Encloses a servo motor's encoder and carries both cable receptacles. Datum: front face and shaft axis; X points to the receptacles.

- Front: a gasketed joint, with two 2.5 mm dowels at radius 29, 58.4 and 238.4 degrees, entering 4 mm.
- Rear: cover at 61.5, with four M2.5 screws at radius 28.7, from 29 degrees every 90, entering 4.9.
- Encoder: 50 mm diameter. Its seat has four ears, 9.5 wide, on the diagonals, reaching radius 32.65; they rest at 24.3, facing rearward.
- Through each ear an M3 screw at radius 29.5 pulls 1.8 kN forward.
- On the X side, at 14.3 and 44.3: receptacles with 17 mm openings and M2.5 screws on squares of 21 and 19.8; O-rings, up to 23 across, need flat metal.
- Outside within 57.2 square.
- IP56; 5,000 a year.

The section hardly changes over 61.5 mm, so this is a sawn length of 6063-T6 extrusion. A casting would need draft: 1 degree a side takes 1.07 mm, a third of the 3.1 wall.

The bore is 51, which gives the encoder 0.5 all round. Each corner has a 3.6 slot, open to the bore, for an M3 screw. From the rear, 10 mm channels are milled over these slots down to station 24.3. What remains below is a solid shoulder on both sides of each screw, and the ears press on it.

The receptacle screws go in where the round bore leaves the square side thicker: more than 5 mm at 10 mm from the centreline, two diameters of M2.5 thread. Their holes break into the bore outside the O-rings, so all eight screws must be set in thread sealant; with dry threads the housing would miss IP56. Shallow grooves run along the sides but start 13.3 from the middle, so the O-rings lie on flat metal.

The sawn length is painted, then faced bare at both ends, milled and drilled.

CAD program (FreeCAD, mm):

```python
"""Encoder housing.

z = 0 is its front face, and Z runs rearward. Names that end in _Z are stations behind the motor's mounting face, which lies 135.7 ahead of it.
"""

import math

import FreeCAD as App
import Part
from FreeCAD import Vector

FRAME = 57.2
HALF = FRAME / 2
CORNER = 3
GROOVE_W, GROOVE_DEPTH, GROOVE_AT = 2.8, 0.5, (14.7, 18.7, 22.7)
LEAD_IN, EDGE = 0.3, 0.2
FRONT_SHIELD_L, REAR_SHIELD_L, PLATE_T = 19.2, 14.5, 3
BRAKE_HOUSING_L = 38
ENCODER_HOUSING_L = 61.5
GASKET_GAP = 1.5
SHEET_T, LAMINATIONS = 0.5, 111  # the sheets of the motor's stator, ahead of this housing
END_LAMINATION_T = 2  # a ring at each end of the stator's sheets
ACTIVE_L = LAMINATIONS * SHEET_T
ACTIVE_Z = FRONT_SHIELD_L + END_LAMINATION_T
ACTIVE_END = ACTIVE_Z + ACTIVE_L
REAR_SHIELD_Z = ACTIVE_END + END_LAMINATION_T
PLATE_Z = REAR_SHIELD_Z + REAR_SHIELD_L
BRAKE_Z = PLATE_Z + PLATE_T
ENCODER_HOUSING_Z = BRAKE_Z + BRAKE_HOUSING_L + GASKET_GAP
POWER_Z, SIGNAL_Z = 150, 180
PITCH = {2.5: 0.45, 3: 0.5, 8: 1.25}  # ISO metric coarse
TIE_R = 29
HOUSING_SCREW_R = 29.5
DIAGONALS = (45, 135, 225, 315)
DOWEL_D = 2.5
DOWEL_ANGLES = (58.4, 238.4)
DOWEL_SLIP = 2.53
DOWEL_HOLE = 6
HOUSING_BORE, SCREW_SLOT_W, CHANNEL_R = 51, 3.6, 1
CHANNEL_W, CHANNEL_AT = 10, 27.9  # milled from the rear, down to a solid shoulder under each housing screw
SEAT_Z = 160
END_THREAD = 6
END_SCREW_R, END_SCREW_ANGLES = 28.7, (29, 119, 209, 299)
POWER_PITCH = 21
SIGNAL_PITCH = 19.8
PORT_D = 17

ORIGIN = Vector(0, 0, 0)
X_AXIS, Y_AXIS, Z_AXIS = Vector(1, 0, 0), Vector(0, 1, 0), Vector(0, 0, 1)


def polar(radius, angle):
    return Vector(radius * math.cos(math.radians(angle)), radius * math.sin(math.radians(angle)), 0)


def ring(radius, angles):
    return [polar(radius, angle) for angle in angles]


def square(pitch):
    return [(x * pitch / 2, y * pitch / 2) for x, y in ((1, 1), (-1, 1), (-1, -1), (1, -1))]


def slope(length, angle):
    return length * math.tan(math.radians(angle))


def drilled_depth(size, thread):
    """A blind tapped hole is drilled three pitches deeper than its thread."""
    return thread + 3 * PITCH[size]


def turned(points):
    """A round feature, from the (radius, z) points of its half section."""
    section = [Vector(r, 0, z) for r, z in points]
    return Part.Face(Part.makePolygon(section + section[:1])).revolve(ORIGIN, Z_AXIS, 360)


def hole_tool(diameter, depth, mouth=None, core=None):
    """A blind hole from z = 0 downward, with its drill point, a 90 degree mouth, and the (diameter, depth) of a core below."""
    r, lead = diameter / 2, ((mouth or diameter) - diameter) / 2
    points = [(0, 0), (r + lead, 0), *([(r, -lead)] if lead else []), (r, -depth)]
    if core:
        r, points, depth = core[0] / 2, [*points, (core[0] / 2, -depth)], core[1]
        points.append((r, -depth))
    return turned([*points, (0, -depth - slope(r, 20))])


def tapped_tool(size, thread):
    return hole_tool(size, thread, size + 2 * EDGE, (size - PITCH[size], drilled_depth(size, thread)))


def housing_outline():
    a, b = HALF, HALF - CORNER
    corners = [(a, -b), (a, b), (b, a), (-b, a), (-a, b), (-a, -b), (-b, -a), (b, -a), (a, -b)]
    return Part.Face(Part.makePolygon([Vector(x, y, 0) for x, y in corners]))


def housing_room():
    """The bore with a slot in each corner."""
    bore, half = HOUSING_BORE / 2, SCREW_SLOT_W / 2
    # the rounded edge between the bore and a slot that runs along X
    angle = math.degrees(math.asin((half + CHANNEL_R) / (bore + CHANNEL_R)))
    centre = polar(bore + CHANNEL_R, angle)
    upper = [Vector(centre.x, half, 0), centre + polar(CHANNEL_R, 225 + angle / 2), polar(bore, angle)]
    lower = [Vector(p.x, -p.y, 0) for p in reversed(upper)]
    slot_start, slot_end = Vector(HOUSING_SCREW_R, -half, 0), Vector(HOUSING_SCREW_R, half, 0)
    quarter = [
        Part.Arc(*lower).toShape(),
        Part.LineSegment(lower[-1], slot_start).toShape(),
        Part.Arc(slot_start, Vector(HOUSING_SCREW_R + half, 0, 0), slot_end).toShape(),
        Part.LineSegment(slot_end, upper[0]).toShape(),
        Part.Arc(*upper).toShape(),
        Part.Arc(upper[-1], polar(bore, 45), polar(bore, 90 - angle)).toShape(),
    ]
    return Part.Face(Part.Wire([edge.rotated(ORIGIN, Z_AXIS, turn) for turn in DIAGONALS for edge in quarter]))


def housing_profile(length):
    """The extrusion that the housing is cut from."""
    grooves = []
    for turn in (0, 90, 180, 270):
        for at in GROOVE_AT:
            for side in (1, -1):
                corner = Vector(HALF - GROOVE_DEPTH, side * at - GROOVE_W / 2, 0)
                groove = Part.makeBox(2 * GROOVE_DEPTH, GROOVE_W, length, corner)
                grooves.append(groove.rotated(ORIGIN, Z_AXIS, turn))
    profile = housing_outline().extrude(Vector(0, 0, length))
    return profile.cut(grooves).cut(housing_room().extrude(Vector(0, 0, length)))


def channel(bottom, top):
    """A channel along X, from the axis to its round end."""
    half = CHANNEL_W / 2
    start, end = Vector(CHANNEL_AT, -half, bottom), Vector(CHANNEL_AT, half, bottom)
    round_end = Part.Arc(start, Vector(CHANNEL_AT + half, 0, bottom), end).toShape()
    sides = Part.makePolygon([end, Vector(0, half, bottom), Vector(0, -half, bottom), start])
    return Part.Face(Part.Wire([round_end, *sides.Edges])).extrude(Vector(0, 0, top - bottom))


length, shoulder = ENCODER_HOUSING_L, SEAT_Z - ENCODER_HOUSING_Z
housing = housing_profile(length)
for angle in DIAGONALS:
    housing = housing.cut(channel(shoulder, length).rotated(ORIGIN, Z_AXIS, angle))

# the lead-in of the bore, with its seam in a channel
lead_in = Part.makeCone(
    HOUSING_BORE / 2 - LEAD_IN, HOUSING_BORE / 2 + LEAD_IN, 2 * LEAD_IN, Vector(0, 0, length - 2 * LEAD_IN)
)
housing = housing.cut(lead_in.rotated(ORIGIN, Z_AXIS, DIAGONALS[0]))

holes = []
for point in ring(END_SCREW_R, END_SCREW_ANGLES):
    holes.append(tapped_tool(2.5, END_THREAD).translated(point + Vector(0, 0, length)))
for point in ring(TIE_R, DOWEL_ANGLES):
    dowel_hole = hole_tool(DOWEL_SLIP, DOWEL_HOLE, DOWEL_D + 2 * LEAD_IN)
    holes.append(dowel_hole.rotated(ORIGIN, X_AXIS, 180).translated(point))
for station, pitch in ((POWER_Z, POWER_PITCH), (SIGNAL_Z, SIGNAL_PITCH)):
    centre = Vector(HALF, 0, station - ENCODER_HOUSING_Z)
    port = hole_tool(PORT_D, HALF / 2, PORT_D + 2 * LEAD_IN).rotated(ORIGIN, Y_AXIS, 90)
    holes.append(port.translated(centre))
    screw_hole = hole_tool(2.5, HALF / 2, 2.5 + 2 * EDGE).rotated(ORIGIN, Y_AXIS, 90)
    for y, z in square(pitch):
        holes.append(screw_hole.translated(centre + Vector(0, y, z)))

result = housing.cut(holes)
Part.show(result)
```
